On this drone the left fin stands outboard of the tail boom, and this piece links the two. Datum, in mm: x aft from the nose, y left from the centreline, z up from the body seam.

- Boom: 30 diameter tube along x, at y 285, z 5.
- Tail spar: 12 diameter tube, at x 1230, z 5, standing out of the boom to y 311.
- Fin: its foot is level at z 46, centred on y 349, with a chord from x 1179 to 1350 and a symmetrical section about 18 thick. It has a 4 mm peg hole at x 1210 and a slot for a second peg at x 1273, both right through its foot rib, which is about 2 thick with a hollow above.
- Side force on the fin: 10 N, about 80 above its foot.
- The airflow at 25 m/s should meet no sharp corner.
- All joints are bonded; 12 a year.

The piece leaves the boom level and must end upright under the fin. I loft an aerofoil through five sections that roll from 0 to 90°, so the surface turns without a corner. A double-curved hollow like this suits sintered PA12, and twelve a year would not repay a mould.

The fin's force gives 10 N x 80 mm = 0.8 N m at its foot, so a 0.9 mm skin is enough. What matters is the grip at the inner end. A saddle cut to 30.2 mm lies on the boom's side, and a sleeve takes the spar to y 311.5. Both have about 1.1 mm of wall. A 1 mm web over the spar ties its sleeve to the skins.

The top is closed by a 2 mm rib, which gives the fin a face to be glued to. Two 4 mm pegs stand on it, and a window between them lets the loose powder out.

The model, in CadQuery:

```python
"""Left fin root. Here y points right, unlike the brief's: the piece is drawn on the right and mirrored to negative y."""

import math
import cadquery as cq

SIDES = (1, -1)  # upper, lower surface
BODY_SKIN = 0.9
RIB = 1.0
END_RIB = 2
BOND = 0.1  # glue line
EDGE = 0.6  # half the thickness of a trailing edge
STATIONS = (0, 0.01, 0.04, 0.1, 0.2, 0.3, 0.45, 0.6, 0.75, 0.88, 1)
FIN_FOIL = ((1.7, 3.2, 4.7, 5.8, 6, 5.6, 4.6, 3.2, 1.8),) * 2
PEG, PEG_AT = (4, 6), (0.18, 0.55)  # printed pegs, at shares of the chord
BOOM_Y = 285
BOOM_Z = 5
BOOM = (30, 0.5)
TAIL_SPAR, TAIL_SPAR_X, TAIL_SPAR_END = (12, 0.5), 1230, 311
FIN_ROOT = [(1133, 1308, 292, BOOM_Z, 0, 0.9), (1143, 1317, 313, 7, 20, 0.9), (1156, 1330, 331, 16, 48, 0.9), (1168, 1341, 343, 30, 72, 0.9), (1179, 1350, 349, 46, 90, 0.9)]


def block(x0, x1, y0, y1, z0, z1):
    return cq.Workplane("XY").box(x1 - x0, y1 - y0, z1 - z0, centered=False).translate((x0, y0, z0))


def rod(start, end, d):
    start, end = cq.Vector(start), cq.Vector(end)
    way = end - start
    return cq.Workplane(cq.Plane(start, normal=way)).circle(d / 2).extrude(way.Length)


def rod_x(x0, x1, y, z, d):
    return rod((x0, y, z), (x1, y, z), d)


def rod_y(x, y0, y1, z, d):
    return rod((x, y0, z), (x, y1, z), d)


def through(xs, ys, x):
    """A smooth curve through the given values that never overshoots them."""
    k = min(sum(v <= x for v in xs) - 1, len(xs) - 2)
    rates = [(b - a) / (v - u) for a, b, u, v in zip(ys, ys[1:], xs, xs[1:])]
    slopes = [rates[0], *(2 * p * q / (p + q) if p * q > 0 else 0 for p, q in zip(rates, rates[1:])), rates[-1]]
    step = xs[k + 1] - xs[k]
    t = (x - xs[k]) / step
    return (1 - t) ** 2 * ((1 + 2 * t) * ys[k] + t * step * slopes[k]) + t * t * ((3 - 2 * t) * ys[k + 1] + (t - 1) * step * slopes[k + 1])


ROOTS = [math.sqrt(share) for share in STATIONS]


def foil_height(shape, row, share, side):
    """Height of the upper (1) or lower (-1) surface over the chord."""
    chord = row[1] - row[0]
    return side * through(ROOTS, [0, *(h * chord * row[5] / 100 for h in shape[side < 0]), EDGE], math.sqrt(share))


def foil_plane(row):
    """x runs aft from the leading edge, y toward the upper surface, z toward the root."""
    roll = math.radians(row[4])
    return cq.Plane((row[0], row[2], row[3]), (1, 0, 0), (0, -math.cos(roll), -math.sin(roll)))


def foil(shape, row):
    plane, chord = foil_plane(row), row[1] - row[0]
    points = [plane.toWorldCoords((chord * (k / 12) ** 2, foil_height(shape, row, (k / 12) ** 2, 1 if k > 0 else -1))) for k in range(-12, 13)]
    return cq.Wire.assembleEdges([cq.Edge.makeSpline(points, parameters=list(range(25))), cq.Edge.makeLine(points[-1], points[0])])


def foil_room(shape, row, wall, first, last):
    """The hollow of a section, between two shares of its chord."""
    plane, chord, flanks = foil_plane(row), row[1] - row[0], []
    roots = [math.sqrt(first), *(k / 12 for k in range(13) if first < ((k - 0.3) / 12) ** 2 and ((k + 0.3) / 12) ** 2 < last), math.sqrt(last)]
    for side in SIDES:
        heights = [foil_height(shape, row, root ** 2, side) for root in roots]
        slopes = [(foil_height(shape, row, root ** 2 + 0.001, side) - h) / (0.001 * chord) for root, h in zip(roots, heights)]
        points = [plane.toWorldCoords((chord * root ** 2, h - side * wall * math.hypot(1, 1.2 * slope))) for root, h, slope in zip(roots, heights, slopes)]
        flanks.append(cq.Edge.makeSpline(points[::side], parameters=[12 * side * root for root in roots][::side]))
    top, bottom = flanks
    return cq.Wire.assembleEdges([
        top,
        cq.Edge.makeLine(top.endPoint(), bottom.startPoint()),
        bottom,
        cq.Edge.makeLine(bottom.endPoint(), top.startPoint()),
    ])


def lofted(shape, rows):
    return cq.Workplane(obj=cq.Solid.makeLoft([foil(shape, row) for row in rows]))


def lofted_room(shape, rows, wall, first, last):
    return cq.Workplane(obj=cq.Solid.makeLoft([foil_room(shape, row, wall, first, last) for row in rows]))


def camber_point(shape, row, share):
    middle = sum(foil_height(shape, row, share, side) for side in SIDES) / 2
    return foil_plane(row).toWorldCoords((share * (row[1] - row[0]), middle))


def rib_window(shape, row, first, last, depth=4):
    """A lightening slot in a rib, which also lets powder out."""
    a, b = camber_point(shape, row, first), camber_point(shape, row, last)
    thick = min(foil_height(shape, row, share, 1) - foil_height(shape, row, share, -1) for share in (first, last))
    plane = cq.Plane((a + b) * 0.5, b - a, foil_plane(row).zDir)
    return cq.Workplane(plane).slot2D((b - a).Length, 0.55 * thick).extrude(depth, both=True)


def pegs(shape, row):
    """Two pegs that point from a section toward the tip."""
    way = foil_plane(row).zDir * -1
    return [rod(at - way, at + way * (PEG[1] - 2), PEG[0]) for at in (camber_point(shape, row, share) for share in PEG_AT)]


def make_right_fin_root():
    room = (
        lofted_room(FIN_FOIL, FIN_ROOT, BODY_SKIN, 0.03, 0.94)
        .intersect(block(1100, 1400, FIN_ROOT[0][2] + 1.5, 400, -20, FIN_ROOT[-1][3] - END_RIB))
        .cut(rod_x(1100, 1400, BOOM_Y, BOOM_Z, BOOM[0] + 2.4))
        .cut(rod_y(TAIL_SPAR_X, BOOM_Y, TAIL_SPAR_END + 2, BOOM_Z, TAIL_SPAR[0] + 2.4))
        .cut(block(TAIL_SPAR_X - RIB / 2, TAIL_SPAR_X + RIB / 2, BOOM_Y, TAIL_SPAR_END + 2, -20, 40))
    )
    root = (
        lofted(FIN_FOIL, FIN_ROOT)
        .cut(room)
        .cut(rod_x(1100, 1400, BOOM_Y, BOOM_Z, BOOM[0] + 2 * BOND))
        .cut(rod_y(TAIL_SPAR_X, BOOM_Y, TAIL_SPAR_END + 0.5, BOOM_Z, TAIL_SPAR[0] + 2 * BOND))
        .cut(rib_window(FIN_FOIL, FIN_ROOT[-1], 0.26, 0.48, 3))
    )
    for peg in pegs(FIN_FOIL, FIN_ROOT[-1]):
        root = root.union(peg)
    return root


part = make_right_fin_root()

result = part.mirror("XZ")
```
